A small tray has a bar across its front that stops boxes from sliding off. The bar is a cross-shaped kit axle, 4.8 mm over its arms. We need the piece that holds it at the end of each side rail.

Zero is the axle's centre line and the rail's inner face; outward is positive. The rail is 6 mm thick and 8 mm high and ends 5 mm behind the centre line, with a 3.2 mm hole, 7 mm deep, in the middle of its end. The axle reaches 3.9 mm outward. The tray's side has an edge 4.8 mm below the centre line. When the tray shuts, a fixed bar passes that ends 6 mm inward of zero.

A tray that jams while shutting can load one end with 5.4 N. Indoors. Make two.

With 5.4 N at most, size matters more than strength. The piece is tiny and has a cross-shaped hole, so it is printed in PA12 powder.

The body is a 9 mm cylinder on the axle's line. It leaves 2.1 mm of wall over the axle's arms and 0.3 mm to the tray's edge below. It is 11 mm long, from 5 mm inward, 1 mm clear of the passing bar, to 6 mm outward, flush with the rail.

The cross-shaped bore is blind and ends 4 mm outward. The last 2 mm close it, so two of these pieces trap the axle.

A block 6 x 8 mm, the rail's own section, joins the cylinder to the rail's end. A 3 mm peg, 6 mm long, enters the rail's hole and locates the piece for gluing. If the peg alone carried the load, 5.4 N at 5 mm would give it 10 MPa.

The model, in CadQuery:

```python
"""Lip end. Holds the lip axle on a rail's end; z runs outward along the axle, from the rail's inner face."""

import cadquery as cq

PITCH = 8
AXLE_D = 4.8
AXLE_ARM = 1.8
FLAP_W = 100
FLAP_RAIL = 6
FLAP_RAIL_H = 8
LIP_AXLE = 12
LIP_D = 9
LIP_L = 11
LIP_REACH = 5


def cross(plane, depth):
    """A kit axle's hole, run to the given depth from the plane."""
    return (
        plane.rect(AXLE_D + 1, AXLE_ARM)
        .extrude(depth)
        .union(plane.rect(AXLE_ARM, AXLE_D + 1).extrude(depth))
        .intersect(plane.circle(AXLE_D / 2).extrude(depth))
    )


FLAP_IN = FLAP_W / 2 - FLAP_RAIL

inner = FLAP_RAIL - LIP_L
barrel = cq.Workplane("XY", origin=(0, 0, inner)).circle(LIP_D / 2).extrude(LIP_L)
arm = cq.Workplane("XY").box(LIP_REACH, FLAP_RAIL_H, FLAP_RAIL, centered=(False, True, False))
peg = cq.Workplane("YZ", origin=(LIP_REACH, 0, FLAP_RAIL / 2)).circle(3 / 2).extrude(6)
axle = cross(cq.Workplane("XY", origin=(0, 0, inner)), LIP_AXLE * PITCH / 2 - FLAP_IN - inner)

result = barrel.union(arm).union(peg).cut(axle)
```
